Water meets the hub of a small underwater thruster at this cover, which also closes the hub and seats the screws that hold the motor. Outward from the hub's front face, 41 mm across with a 16.6 mm bore, the cover must stay clear of a shaft whose tip turns 3 mm inside the face with 0.25 mm of end play each way, and must hold in a 5 mm lead that lies in an open slot flush with the face. Three M3 x 20 screws at radius 13, 120° apart, pass 12 mm of hub into a threaded flange 5 mm thick; it works in sea water to 100 m, and 48 are needed a year.

Acetal turns cleanly from bar, takes up little water and does not corrode, so the cone needs no coating.

It is 41 mm across like the hub and 22 mm long. The crown has a radius of 26 mm and runs into the side over a 12 mm radius, which leaves no edge for the flow to break from.

A spigot 16 mm across and 2 mm long centres it in the hub's bore. It stops 1 mm short of the shaft's tip, or 0.75 mm with the end play used up. The flat face round the spigot closes the slot over the lead.

The screw heads sit in 6.5 mm counterbores, on 3.5 mm of plastic. With 12 mm of hub, that leaves 4.5 mm of each screw in the flange, and the tips do not come out behind it.

CAD program (CadQuery, mm):

```python
"""Nose cone."""

import math
import cadquery as cq

HUB_D = 41
NOSE_L = 22
NOSE_RIM = 12
NOSE_R = 12
HUB_ANGLES, HUB_SCREW_R, NOSE_SEAT = (60, 180, 300), 13, 3.5
PILOT_D = 16
SPIGOT_L = 2
CLEAR = {3: 3.4, 4: 4.5, 5: 5.5, 6: 6.6, 8: 9, 10: 11, 12: 12.5}
HEAD_BORE = {3: 6.5, 4: 8, 5: 10}


def polar(r, angle):
    return r * math.cos(math.radians(angle)), r * math.sin(math.radians(angle))


def nose_outline():
    # The dome is centred on the axis and would meet the side at NOSE_RIM
    rise = NOSE_L - NOSE_RIM
    dome_r = ((HUB_D / 2) ** 2 + rise**2) / (2 * rise)
    dome_z = NOSE_L - dome_r

    # The shoulder of radius NOSE_R touches both the side and the dome
    shoulder_x = HUB_D / 2 - NOSE_R
    shoulder_z = dome_z + math.sqrt((dome_r - NOSE_R) ** 2 - shoulder_x**2)
    k = dome_r / (dome_r - NOSE_R)
    shoulder_end = (k * shoulder_x, dome_z + k * (shoulder_z - dome_z))

    return (
        cq.Workplane("XZ")
        .moveTo(0, NOSE_L)
        .lineTo(0, -SPIGOT_L)
        .lineTo(PILOT_D / 2, -SPIGOT_L)
        .lineTo(PILOT_D / 2, 0)
        .lineTo(HUB_D / 2, 0)
        .lineTo(HUB_D / 2, shoulder_z)
        .tangentArcPoint(shoulder_end, relative=False)
        .tangentArcPoint((0, NOSE_L), relative=False)
        .close()
    )


nose = (
    nose_outline()
    .revolve(360, (0, 0, 0), (0, 1, 0))
    .copyWorkplane(cq.Workplane("XY", origin=(0, 0, NOSE_L)))
    .pushPoints([polar(HUB_SCREW_R, a) for a in HUB_ANGLES])
    .cboreHole(CLEAR[3], HEAD_BORE[3], NOSE_L - NOSE_SEAT, NOSE_L)
)

result = nose
```
